This wheel turns the tool shaft of a small assembly robot. A toothed belt drives it from a 20-tooth pinion, and it turns a ball spline nut.

Requirements, with heights from the nut's end face:
- Reduction 4:1; belt 3 mm pitch, 15 mm wide, its middle 5.5 mm above the face.
- The nut's sleeve is 38 mm across and has four M4 threads, 8 mm deep, on a 30 mm circle. A 20 mm shaft runs through it.
- Peak torque 8 N m, reversing, without backlash.
- Fixed parts begin 5.5 mm below the face. Another wheel turns 15 mm above it. Posts stand 41 mm from the axis, and the belt's back runs 0.8 mm outside its pitch line.
- The belt is already on its flanged pinion when it is slipped over this wheel from above.
- 3,000 a year.

Four to one from 20 teeth means 80 teeth, a pitch diameter of 76.4 mm. The belt's back then runs at 39 mm radius, 2 mm inside the posts.

I start from bought 6061 bar with backlash-free 3M grooves, so no teeth have to be cut. Register, bore and seat are turned in one chucking, true to the teeth.

The toothed length is 18 mm, from 4 mm below the nut's face to 14 mm above, which covers the belt and stays clear of both neighbours. The lower 4 mm is bored to 38 mm and centres the wheel on the sleeve. A 6 mm web takes the four M4 screws. Above it, a 64 mm recess sinks their heads below the rim and leaves 4.6 mm of metal under the grooves. The 21 mm bore clears the shaft.

There are no flanges, since the pinion guides the belt. A 1 mm chamfer at the top lets the belt slide on.

CAD program (CadQuery, mm):

```python
"""Roll pulley."""

import math
import cadquery as cq

CLEAR = {3: 3.4, 4: 4.5, 5: 5.5, 6: 6.6, 8: 9}
LEAD_IN = 0.5


def polar(radius, angle, centre=(0, 0)):
    return centre[0] + radius * math.cos(math.radians(angle)), centre[1] + radius * math.sin(math.radians(angle))


NUT_SLEEVE = 38
BELT_PITCH, PITCH_LINE, FLANK_ANGLE = 3, 0.38, 15
GROOVE = dict(depth=1.22, radius=0.86)
ROLL_PULLEY = dict(teeth=80, skirt=4, height=14, recess=64)
PULLEY_WEB = 6
PULLEY_BORE = 21
BELT_LEAD_IN = 1


def turned(*profile):
    """Revolves (radius, z) corners about an upright axis."""
    return cq.Workplane("XZ").polyline(profile).close().revolve(360, (0, 0, 0), (0, 1, 0))


def pitch_radius(teeth):
    return teeth * BELT_PITCH / (2 * math.pi)


def tip_radius(teeth):
    return pitch_radius(teeth) - PITCH_LINE


def toothed(teeth, low):
    """A pulley's outline, with the first groove on +x."""
    tip, radius = tip_radius(teeth), GROOVE["radius"]
    lean = math.radians(FLANK_ANGLE)
    apex = GROOVE["depth"] - radius + radius / math.sin(lean)

    # One groove: two flanks that would meet at the root, and the round between them
    root = tip - apex
    mouth = polar(tip, math.degrees(apex * math.tan(lean) / tip))
    half = math.atan2(mouth[1], mouth[0] - root)
    tangent = polar(radius / math.tan(half), math.degrees(half), (root, 0))
    bottom = root + radius * (1 / math.sin(half) - 1)

    outline = cq.Workplane("XY", origin=(0, 0, low))
    for k in range(teeth):
        angle = k * 360 / teeth

        def spot(x, y):
            return polar(x, angle, polar(y, angle + 90))

        start = spot(mouth[0], -mouth[1])
        outline = outline.lineTo(*start) if k else outline.moveTo(*start)
        outline = (
            outline.lineTo(*spot(tangent[0], -tangent[1]))
            .threePointArc(spot(bottom, 0), spot(*tangent))
            .lineTo(*spot(*mouth))
        )
    return outline.close()


def belt_lead_in(teeth, face, way):
    """The belt slides on over this end."""
    tip = tip_radius(teeth)
    return turned((tip - BELT_LEAD_IN, face), (tip + 1, face), (tip + 1, face + way * (BELT_LEAD_IN + 1)))


def pilot_bore(d, mouth, end):
    """A bore with its lead-in at the mouth."""
    way = math.copysign(LEAD_IN, end - mouth)
    return turned((0, mouth), (d / 2 + LEAD_IN, mouth), (d / 2, mouth + way), (d / 2, end), (0, end))


size = ROLL_PULLEY

pulley = (
    toothed(size["teeth"], -size["skirt"])
    .extrude(size["skirt"] + size["height"])
    .cut(belt_lead_in(size["teeth"], size["height"], -1))
    .cut(pilot_bore(NUT_SLEEVE, -size["skirt"], 0))
    .faces(">Z")
    .workplane(origin=(0, 0, 0))
    .cboreHole(PULLEY_BORE, size["recess"], size["height"] - PULLEY_WEB)
    .faces(">Z")
    .workplane(origin=(0, 0, 0))
    .polarArray(15, 45, 360, 4)
    .hole(CLEAR[4])
)

result = pulley
```
